This panel closes the rear of a band saw's welded steel cabinet and helps to carry the machine. It fits between two end walls 669 mm apart, and between a base and a tray 338 mm apart; the whole load on the cabinet is 2.5 kN, and coolant splashes it. With x from the panel's middle and z from its lower edge, it takes a rotary switch at (269, 257), with a body of 30 mm and M4 screws at (253, 273) and (285, 241), and on its inner side a junction box on M4 studs at (231, 157) and (307, 157) and an M4 earth stud at (249, 189). The yearly need is 1,500.

The panel is welded to its neighbours along its edges, so it can stay flat, without folds. I cut it by laser from DC01 sheet, which welds and paints well.

Buckling sets the thickness. Suppose this wall took the whole 2.5 kN: at 1.5 mm that is 2.5 MPa, and a strip 338 high buckles at about 3.7 MPa. At 1 mm the stress would be 3.7 MPa and the limit 1.6, so it would rely on the other walls.

The switch body gets a hole of 31, and its screws 4.5. The three studs are pressed into holes of 4, so the junction box can be fitted from inside with nobody holding screws at the back. All holes are cut with the outline, which keeps switch and box in line.

The part in build123d (millimetres):

```python
"""Cabinet back."""

from build123d import *

ADD = Mode.ADD
CUT = Mode.SUBTRACT
X, Y, Z = Vector(1, 0, 0), Vector(0, 1, 0), Vector(0, 0, 1)
ORIGIN = (0, 0, 0)
SIDES = (-1, 1)


def at(point, way=Z, across=None):
    """The place with its origin at point, its z along way and its x along across."""
    way = Vector(way).normalized()
    guide = Vector(across) if across is not None else (Y if abs(way.X) > 0.9 else X)
    return Plane(origin=point, x_dir=guide - way * guide.dot(way), z_dir=way).location


def spot(frame, point=ORIGIN):
    return (frame * Pos(point)).position


def seats(frame, places, way=Z, shift=ORIGIN):
    """Places in frame, each shifted, for pieces that stand along way."""
    return [frame * at(Vector(place) + Vector(shift), way) for place in places]


def about(size, middle=0):
    return middle - size / 2, middle + size / 2


CLEAR = {3: 3.4, 4: 4.5, 5: 5.5, 6: 6.6, 8: 9, 10: 11, 12: 12.5, 16: 16.5}
BASE_Z = 78
CABINET_X, CABINET_L, CABINET_W, CABINET_H, CABINET_T = -31, 672, 520, 338, 1.5
PUMP_SWITCH_AT = (238, CABINET_W / 2, 335)
PUMP_SWITCH_SCREWS = [(-16, -16), (16, 16)]
PUMP_SWITCH_HOLE_D = 31
PUMP_SWITCH = at(PUMP_SWITCH_AT, Y)
BOX_GAP = 1.25
SWITCH_X = 48
TERMINAL_STUDS = [(-52, b * 38) for b in SIDES]
TERMINAL_BOX = PUMP_SWITCH * at((0, SWITCH_X, -CABINET_T - BOX_GAP), -Z, -Y)  # round the pump switch's terminals
STUD_AT = (-20, 20)
EARTH_STUD = TERMINAL_BOX * Pos(*STUD_AT, -BOX_GAP)
TERMINAL_STUD_SEATS = seats(TERMINAL_BOX, TERMINAL_STUDS, Z, Z * -BOX_GAP)


def block(x, y, z, mode=ADD, frame=Pos()):
    with Locations(frame * Pos(sum(x) / 2, sum(y) / 2, sum(z) / 2)):
        Box(abs(x[1] - x[0]), abs(y[1] - y[0]), abs(z[1] - z[0]), mode=mode)


def bosses(diameter, places, way, length, mode=ADD):
    with Locations(*[at(place, way) for place in places]):
        Cylinder(diameter / 2, length, align=(Align.CENTER, Align.CENTER, Align.MIN), mode=mode)


def holes(diameter, places, way, depth):
    bosses(diameter, places, way, depth, CUT)


switch, *studs = (Pos(-CABINET_X, -CABINET_W / 2, -BASE_Z) * place for place in (PUMP_SWITCH, EARTH_STUD, *TERMINAL_STUD_SEATS))
with BuildPart() as panel:
    block(about(CABINET_L - 2 * CABINET_T), (-CABINET_T, 0), (0, CABINET_H))
    holes(PUMP_SWITCH_HOLE_D, [spot(switch)], -Y, CABINET_T)
    holes(CLEAR[4], [spot(switch, place) for place in PUMP_SWITCH_SCREWS], -Y, CABINET_T)
    holes(4, [spot(stud) for stud in studs], Y, CABINET_T)

result = panel.part
```
